A tiny gearmotor turns a steel pinion, and the pinion's tooth force must not reach the motor's shaft. This part carries the pinion instead. Measured outward from the fork's face: the aluminium fork has a bored seat, 13 across and 5 deep. The seat is that wide because the motor's two screws go in through its floor. The pinion's journal, 4.96 across, reaches from -4.8 to 0.6, where its toothed face begins. The teeth push sideways with up to 52 N at 2.25, beyond the support. Speed is 24 rpm at most, in short moves, in grease and dry gas. The part must stay put when the pinion turns. One per crawler, 150 a year.

The load hangs outside the bearing, so edge pressure decides. Over some 5 mm of journal the mean is only about 2 MPa, but with the force about 4.5 from the middle the outer edge sees about six and a half times that, 13 MPa. Phosphor bronze takes this at 24 rpm with grease. A single 5 x 13 ball bearing would fit the seat, but it would let the pinion tilt under this overhung load.

So it is a solid turned ring: bore 5, outside 13.03 for a press into the aluminium, 5.5 long. The extra 0.5 stands above the fork and brings the ring to within 0.1 of the pinion's face, and the support, which ends at the bore's chamfer, to within 0.4. That shortens the overhang and gives that face something to run against. Once pressed in, the ring also covers the motor's screws, so they cannot back out into the gears. Small chamfers lead it into the seat and the journal into it.

The model, in OpenSCAD:

```openscad
// Pinion bush. z runs outward along the pinion's axis, and the fork's face lies at z = 30.

$fn = 96;

S6 = 0.03;  // on the ring's outside diameter, for the press into aluminium
FORK_Y = 30;
TILT_Y = 30.6;
PINION_JOURNAL = 5;
PINION_BUSH = [13, 5];
CHAMFER = 0.3;

BUSH_Y = FORK_Y - PINION_BUSH[1];

tight = PINION_BUSH[0] + S6;
top = TILT_Y - 0.1;

module bush() {
    bore_r = PINION_JOURNAL / 2;
    tight_r = tight / 2;
    rotate_extrude()
        polygon([
            [bore_r, BUSH_Y],
            [tight_r - CHAMFER, BUSH_Y],
            [tight_r, BUSH_Y + CHAMFER],
            [tight_r, top],
            [bore_r + CHAMFER, top],
            [bore_r, top - CHAMFER]
        ]);
}

bush();
```
